A foot pedal unlocks a turning table. The operator treads it down, swings it aside, and something must then keep it down so that no foot stays under the table.

- The pedal is a plate 8 mm thick and 110 mm wide, fixed to a vertical sprung pin on its centre line.
- It goes straight down by 25 mm until it lies on a flat steel ledge, then turns 20° about the pin.
- In that position its long edge is to be caught 58 to 70 mm from the pin, measured along the pedal toward the pedestal.
- The ledge is a ring from radius 380 to 440 mm about the pedestal. The pin is at 450.
- The spring pushes up with about 115 N. A boot may stamp on the part with 1,000 N.
- Slurry collects on the ledge.
- 20 a year are needed.

A small hook, fixed on the ledge, catches the pedal's edge without moving parts that slurry could jam. It is laser-cut from 12 mm S235, stood on edge and welded down.

The throat is 9 mm high, so the 8 mm pedal slides in with 1 mm to spare. The lip reaches 12 mm over the pedal. It can't be much longer: with the pedal straight, the lip's tip is only about 5 mm from its edge, and the pedal must come down past it. A slope under the tip leads the edge in.

The lip is 12 mm high. A 1,000 N stamp at its tip bends it with 12 N m on 288 mm³, or 42 MPa; the spring's 115 N hardly counts. The whole hook is 21 mm high and stays below the raised pedal, whose underside is at 25 mm. Its back is 22 mm wide at the foot for the weld, and the upper corners are rounded for boots.

The model, in CadQuery:

```python
"""Pedal hook. Keeps the pedal down while the table is turned; about the foot of its throat, lying on its side: y points up from the ledge."""

import cadquery as cq

PEDAL_T = 8
HOOK_T = 12

throat = PEDAL_T + 1
hook = (
    cq.Workplane("XY")
    .polyline([
        (-22, 0),
        (0, 0),
        (0, throat),
        (9, throat),
        (12, throat + 2),
        (12, throat + 12),
        (-22, throat + 12),
    ])
    .close()
    .extrude(HOOK_T)
    .edges("|Z and >X and >Y").fillet(4)
    .edges("|Z and <X and >Y").fillet(8)
)

result = hook
```
